The operator of a generator controller presses, reads and wipes one surface, and this part is that surface.
- It lies in a recess 219 x 100 mm, 1 mm deep, corner radius 1 mm, on adhesive tape 0.1 mm thick.
- The tape is open over twelve keys, each 20 x 17 mm. Centres from the middle, in mm: x 0, ±23, ±69, ±92 at y −36; x 91.5 at y ±12 and 36; x ±39.5 at y 5.
- Under each key centre a 3.5 mm switch stem waits 0.1 mm below and moves 0.25 mm under 1.6 N. The finger should need at most 5 N.
- A red display must show through 52 x 17 mm at (0, 5), and so must thirteen 3 mm lamps: ten through openings of their own in the tape, three through key openings, beside the stems.
- No dirt or cleaning liquid may enter through the face.
- Indoor use; 3,000 a year.

Any hole or slit round a key would let dirt in, so I keep the sheet whole and let it flex. It has to move at least 0.35 mm at each key: 0.1 mm of play plus 0.25 mm of switch stroke. The switch uses 1.6 N of the 5 N allowed, which leaves 3.4 N for bending the sheet.

Clear polyester, PET, stands repeated flexing and wiping, and lets display and lamps shine through. I choose 0.15 mm. Bending stiffness goes with the cube of thickness, so 0.25 mm would be 4.6 times as stiff. The force is still to be tested.

The outline is 218.4 x 99.4 mm, which leaves 0.3 mm all round in the recess, with the same 1 mm corner radius. One stroke of a steel-rule die cuts it.

The part in CadQuery (millimetres):

```python
"""Overlay."""

import cadquery as cq

WIDTH = 224
HEIGHT = 105
RIM = 2.5
OVERLAY_T = 0.15
OVERLAY_PLAY = 0.3
FACE_W, FACE_H, FACE_R = WIDTH - 2 * (RIM + OVERLAY_PLAY), HEIGHT - 2 * (RIM + OVERLAY_PLAY), 1

# One unbroken clear film; the print on its underside, which marks the keys and spares the display and the lamps, is left off
result = (
    cq.Workplane("XY")
    .rect(FACE_W, FACE_H)
    .extrude(OVERLAY_T)
    .edges("|Z")
    .fillet(FACE_R)
)
```
